At the end of a robot's arm this part carries the wafer hand and turns it, driven by a 10 mm AT3 belt from a 24-tooth pulley at half that pulley's speed. Heights count from the seat of the fixed spindle on which it runs: the spindle's flange is 36 mm across and 3 mm high, its two angular contact bearings (15 × 24 × 5 mm, a matched back-to-back pair with light preload) start at 4 and 17, the belt's middle is at 7.5, and the hand's underside at 22. The hand has a 28 mm centring hole and four M3 screws on a 35.31 mm circle at 45 degrees; a fixed lid with a 42.5 mm hole surrounds the part from 16.5 to 18.5. It sees 4.8 N m of torque and 4 N m of tilt in clean air, and 400 are made yearly.

Half speed from 24 teeth means 48. At their pitch radius of 22.9 mm the torque pulls 210 N in the belt. Teeth, bearing seats and hand mount share one axis, so the pulley and its hub are one piece of 6061-T6, turned and then hobbed.

The toothed rim is 45.4 mm across and 10.6 mm wide. Above it the hub narrows to 41.5 mm, which clears the lid by 0.5 mm and leaves room for M3 threads on the 35.31 mm circle. A 27.96 mm spigot, 2 mm high, centres the hand.

Both bearings seat in 23.99 mm bores against a lip between them, a light press that takes out the rings' play in the hub. The play inside the bearings is taken out by the pair's own preload, which they keep only if the spacer clamped between their inner rings is ground to the lip's measured length, 8 mm as drawn. The tilt puts about 310 N on each, 13 mm apart. At the bottom a 37.5 mm recess lets the rim reach down round the spindle's flange.

CAD program (CadQuery, mm):

```python
"""Wrist pulley."""

import math
import cadquery as cq

EDGE = 0.3  # lead-in and edge break
SLIP = 0.04  # play of a spigot in its seat
GRIP = 0.01  # interference of a bearing ring that no cap clamps
PITCH = {2.5: 0.45, 3: 0.5, 4: 0.7, 5: 0.8, 6: 1}
OUTER_Z = 432
SEAT_FLOOR = 2.5
SPINDLE_FLANGE = (36, 3)
PIVOT_BEARING_Z = 4
WRIST_BEARING_Z = 17
WRIST_HUB_D, WRIST_PILOT, BLADE_CIRCLE = 41.5, 28, 35.31
AT3 = (3, 10, 0.8, 0.41, 1.1, 2.53, 1.5)
WRIST_TEETH = 48
OUTER_FACE = (4.7, 15.3)
BLADE_Z = 456.5
B71802 = (15, 24, 5, 17.9)


def pulley_d(belt, teeth):
    return round(teeth * belt[0] / math.pi - belt[3], 2)


def grooves(belt, teeth, face):
    """The zero-gap grooves of a timing pulley: each has the section of the belt's tooth, which it holds on both flanks."""
    height, root_w, tip_w = belt[4:]
    rim, flank = math.sqrt(pulley_d(belt, teeth) ** 2 - root_w ** 2) / 2, (root_w - tip_w) / 2 / height
    side = [(rise, root_w / 2 + rise * flank) for rise in (-height, 0.1)]
    groove = (
        cq.Workplane("XY", origin=(0, 0, face[0]))
        .polyline([(x, -y) for x, y in side] + side[::-1])
        .close()
        .extrude(face[1] - face[0])
        .val()
    )
    return cq.Workplane("XY").polarArray(rim, 0, 360, teeth).eachpoint(lambda loc: groove.moved(loc), True)


def tapped(size, depth):
    """A blind tapped hole with its mouth at the origin, going down."""
    core = round(size - PITCH[size], 2)
    drilled = depth + 3 * PITCH[size]
    return (
        cq.Workplane("XZ")
        .polyline([
            (0, 0), (size / 2, 0), (size / 2, -depth), (core / 2, -depth),
            (core / 2, -drilled), (0, -drilled - 0.3 * core),
        ])
        .close()
        .revolve(360, (0, 0), (0, 1))
        .val()
    )


WRIST_TOP = BLADE_Z - OUTER_Z - SEAT_FLOOR
WRIST_FACE = [round(z - SEAT_FLOOR, 2) for z in OUTER_FACE]

bottom, rim_top = WRIST_FACE
top = WRIST_TOP + 2
rim_r = pulley_d(AT3, WRIST_TEETH) / 2
hub_r = WRIST_HUB_D / 2
pilot_r = (WRIST_PILOT - SLIP) / 2
recess_r = (SPINDLE_FLANGE[0] + 1.5) / 2
seat_r = (B71802[1] - GRIP) / 2
shoulder_r = (B71802[1] - 2.5) / 2
shoulder_z = PIVOT_BEARING_Z + B71802[2]

# turned body, with every sharp edge broken
body = (
    cq.Workplane("XZ")
    .polyline([
        # outside, rising
        (rim_r - EDGE, bottom), (rim_r, bottom + EDGE),
        (rim_r, rim_top - EDGE), (rim_r - EDGE, rim_top),
        (hub_r, rim_top),
        (hub_r, WRIST_TOP - EDGE), (hub_r - EDGE, WRIST_TOP),
        (pilot_r, WRIST_TOP),
        (pilot_r, top - EDGE), (pilot_r - EDGE, top),
        # bore, falling
        (seat_r + EDGE, top), (seat_r, top - EDGE),
        (seat_r, WRIST_BEARING_Z),
        (shoulder_r + EDGE, WRIST_BEARING_Z), (shoulder_r, WRIST_BEARING_Z - EDGE),
        (shoulder_r, shoulder_z + EDGE), (shoulder_r + EDGE, shoulder_z),
        (seat_r, shoulder_z),
        (seat_r, PIVOT_BEARING_Z + EDGE), (seat_r + EDGE, PIVOT_BEARING_Z),
        (recess_r, PIVOT_BEARING_Z),
        (recess_r, bottom + EDGE), (recess_r + EDGE, bottom),
    ])
    .close()
    .revolve(360, (0, 0), (0, 1))
)

blade_screw = tapped(3, 7.5)
blade_screws = (
    cq.Workplane("XY", origin=(0, 0, WRIST_TOP))
    .polarArray(BLADE_CIRCLE / 2, 45, 360, 4)
    .eachpoint(lambda loc: blade_screw.moved(loc), True)
)

result = body.cut(grooves(AT3, WRIST_TEETH, WRIST_FACE)).cut(blade_screws)
```
